- The thigh that moves a walking machine's leg: a lever on a fixed hip pin, pushed partway up by a drive link, with the knee at its far end.
- Distances from the hip axis: drive pivot 125 mm, knee 375 mm, all on one line.
- Hip and knee take pressed bushes of 10 mm outside diameter; the drive pivot takes one of 14 mm. All reach 15.5 mm from under their flange and must stand slightly proud of the far face.
- Up to 90 N acts across the thigh at the knee, balanced at the other two pivots.
- It swings from 25° to 108° above the floor, which is 22.5 mm below the hip axis.
- Neighbouring links run in planes 30 mm to either side.
- Two needed, for indoor use.

Bending peaks at the drive pivot: 90 N × 250 mm = 22.5 N m. A 15 × 30 mm tube in 6061-T6 with 1.5 mm walls, its wide side in the plane of motion, sees about 25 MPa there with the 14 mm hole cut. The 15 mm thickness leaves the bushes 0.5 mm proud.

With that much strength in hand, 20 mm holes at 25 mm pitch lighten the tube. They lie on the neutral axis, where they cost little stiffness.

The tube ends only 15 mm past the hip. Its corner then swings on a 21.2 mm radius and clears the floor by 1.3 mm; with 18 mm of tube there it would scrape. At the knee 25 mm remain.

It is sawn, drilled on the mill and painted. Bush seats are reamed in line through both walls, with a lead-in on each.

The part in build123d (millimetres):

```python
"""Driven thigh."""

from collections import namedtuple
from build123d import *

TUBE = 15
LINK_WIDTH = 30
WALL = 1.5
LINK_HOLE = 20
LINK_PITCH = 25
LEAD_IN = 0.3
THIGH = 375
MAGNIFY = 3
THIGH_PIVOT = THIGH / MAGNIFY
HIP_END = 15
KNEE_END = 25
Pivot = namedtuple("Pivot", "d collar bush flange thread pitch screw")
LIGHT = Pivot(d=8, collar=12, bush=10, flange=14, thread=5, pitch=0.8, screw=10)  # hips, knees and ankles: 280 N and 6 N m
HEAVY = Pivot(d=12, collar=16, bush=14, flange=18, thread=6, pitch=1, screw=12)  # from crank to pantograph: 540 N and 10.5 N m


def row(first, last, pitch, clear_of=(), by=9):
    """Stations at an even pitch, less those that come near another hole."""
    stations = (first + k * pitch for k in range(round((last - first) / pitch) + 1))
    return [x for x in stations if all(abs(x - other) >= by for other in clear_of)]


THIGH_ENDS = (-HIP_END, THIGH + KNEE_END)
THIGH_BUSHES = (0, THIGH)
DRIVEN_THIGH_HOLES = row(0, THIGH, LINK_PITCH, THIGH_BUSHES + (THIGH_PIVOT,))
TOP = Plane.XY.offset(TUBE / 2)


def spots(stations):
    return [s if isinstance(s, tuple) else (s, 0) for s in stations]


def tube(width, ends, wall=WALL):
    with BuildSketch(Plane.YZ.offset(ends[0])) as section:
        Rectangle(width, TUBE)
        Rectangle(width - 2 * wall, TUBE - 2 * wall, mode=Mode.SUBTRACT)
    extrude(section.sketch, amount=ends[1] - ends[0])


def holes(face, stations, d):
    with Locations(face), Locations(*spots(stations)):
        Hole(d / 2, 2 * LINK_WIDTH)


def seats(face, stations, d):
    """Reamed in line through both walls, with a lead-in on each."""
    far = Plane(origin=face.origin - face.z_dir * TUBE, x_dir=face.x_dir, z_dir=-face.z_dir)
    for plane, flip in ((face, 1), (far, -1)):
        with Locations(plane), Locations(*[(x, flip * y) for x, y in spots(stations)]):
            CounterSinkHole(d / 2, d / 2 + LEAD_IN, TUBE / 2, counter_sink_angle=90)


with BuildPart() as thigh:
    tube(LINK_WIDTH, THIGH_ENDS)
    holes(TOP, DRIVEN_THIGH_HOLES, LINK_HOLE)
    seats(TOP, THIGH_BUSHES, LIGHT.bush)
    seats(TOP, [THIGH_PIVOT], HEAVY.bush)

result = thigh.part
```
